Four eyes on top of a mower's deck take the hangers that raise and lower it. This is one eye. The datum is its pivot axis, which is horizontal.

- Steel pad to weld to: top face 23.2 mm below the axis.
- Pivot: a steel bush, 15.92 mm in diameter, turns in the eye. Its journal is 7.4 mm long, between a 22 mm collar and a 20 mm washer, and must not be clamped.
- The hanger swings through about 12 degrees beside the eye.
- Load: 1.8 kN upward, with one diagonal pair carrying the deck over a bump. It acts 16 mm to one side of the eye's middle plane.
- Grass dust and rain; seldom greased.
- 800 a year.

The pull itself is small; its 16 mm offset isn't. It bends the plate at the weld with 1.8 kN × 16 mm = 29 N m. At 40 mm width and 6.35 mm thickness that gives 107 MPa. Beside the hole only 19 mm of width remain, which gives 222 MPa, plus 15 MPa of pull. So the worst bump just reaches S235's yield of 235 MPa at the surface. A flat section can take half as much bending again before it folds; I accept that, subject to a load test.

The thickness also suits the pivot: the 7.4 mm journal keeps 1 mm of end play, so the bolt can't clamp the eye.

The outline is a short trapezium, 40 mm wide at the weld and 32 mm at the top, with 14 mm corner radii. It leaves 8 mm of steel over the hole, where the bush presses with 1.8 kN / (16 × 6.35) = 18 MPa on average.

It is laser cut, flat, with no bends. The hole is reamed to 16 mm, since a laser-cut wall would wear the bush.

CAD program (CadQuery, mm):

```python
"""Deck lug, drawn lying flat: the pivot's axis is z, and y points up from the pad."""

import cadquery as cq

T_PLATE = 4.76
T_LINK = 6.35
DECK_TOP = 212
PAD_TOP = DECK_TOP + T_PLATE
BUSH_D = 16
LUG_AT = (95, 240)

foot = PAD_TOP - LUG_AT[1]

result = (
    cq.Workplane("XY")
    .polyline([(-20, foot), (20, foot), (16, 16), (-16, 16)])
    .close()
    .extrude(T_LINK)
    .edges("|Z and >Y")
    .fillet(14)
    .faces(">Z")
    .workplane(origin=(0, 0, 0))
    .hole(BUSH_D)
)
```
